An oven door is a shallow pan, 895 × 189 mm inside, filled with wool and a window. This part closes it on the hot side. It may reach 300 °C while the pan stays near 80 °C, and must not bow or pull on the pan. From the window's centre, which is 1 mm above the middle of the pan's height, the view is 603 × 56 mm. The pane, 627 × 80 mm, is pressed against this part through soft tape. A sealing rope, 856 × 124 mm outside, sits on its hot face. Six posts with M4 threads stand at 0 and 423 mm to each side, 72.9 mm up and down; shoulder screws with a 5.5 mm shoulder, 1.6 mm long, go into them. 200 a year.

The sheet runs 220 K hotter than the pan, so it has to float. Over 423 mm it outgrows the pan by about 1.6 mm. The four outer holes are therefore slots of 10 × 6.2 mm, which give the 5.5 mm shoulders 2.25 mm each way. The two middle holes are round, 6.2 mm, and keep the sheet centred. Between them the height grows by 0.56 mm, and they allow 0.7 mm.

I use 1 mm 304, flat and laser-cut. Under the 1.6 mm shoulder it keeps 0.6 mm of play, so the screws never clamp it. It measures 890 × 187.8 mm, which leaves 2.5 mm to the pan at each end and 0.6 mm above and below.

The window opening is 603 × 56 mm with 10 mm corners; 12 mm of sheet laps the pane all round and bears on the tape. A folded edge would stiffen the sheet, but it would reach into the cooler wool, grow less than the hot face and bow it.

The part in CadQuery (millimetres):

```python
"""Door back. The origin lies 87 mm below the window's centre, in the pan's outer face; +Y points to the hot side."""

import cadquery as cq

SKIN = 1
STOUT = 1.5
SIDES = (-1, 1)
DOOR_W = 898
DOOR_Z = (-10, 182)
DOOR_T = 26.5
WINDOW_Z = 87
WINDOW = (603, 56)
CORNER_R = 10
DOOR_SLOT = (10, 6.2)
DOOR_BACK_PLAY = (2.5, 0.6)
PERF_PITCH = (23.5, 24.3)
PERF_COUNT = (18, 3)
GUARD_HOLES = [(i * PERF_COUNT[0] * PERF_PITCH[0], WINDOW_Z + j * PERF_COUNT[1] * PERF_PITCH[1]) for i in (-1, 0, 1) for j in SIDES]

width = DOOR_W - 2 * (STOUT + DOOR_BACK_PLAY[0])
height = DOOR_Z[1] - DOOR_Z[0] - 2 * (STOUT + DOOR_BACK_PLAY[1])

front = cq.Workplane("XZ", origin=(0, DOOR_T, 0))

plate = front.center(0, sum(DOOR_Z) / 2).rect(width, height).extrude(SKIN)
window = front.center(0, WINDOW_Z).rect(*WINDOW).extrude(SKIN).edges("|Y").fillet(CORNER_R)
holes = front.pushPoints([(x, z) for x, z in GUARD_HOLES if not x]).circle(DOOR_SLOT[1] / 2).extrude(SKIN)
slots = front.pushPoints([(x, z) for x, z in GUARD_HOLES if x]).slot2D(*DOOR_SLOT).extrude(SKIN)

result = plate.cut(window).cut(holes).cut(slots)
```
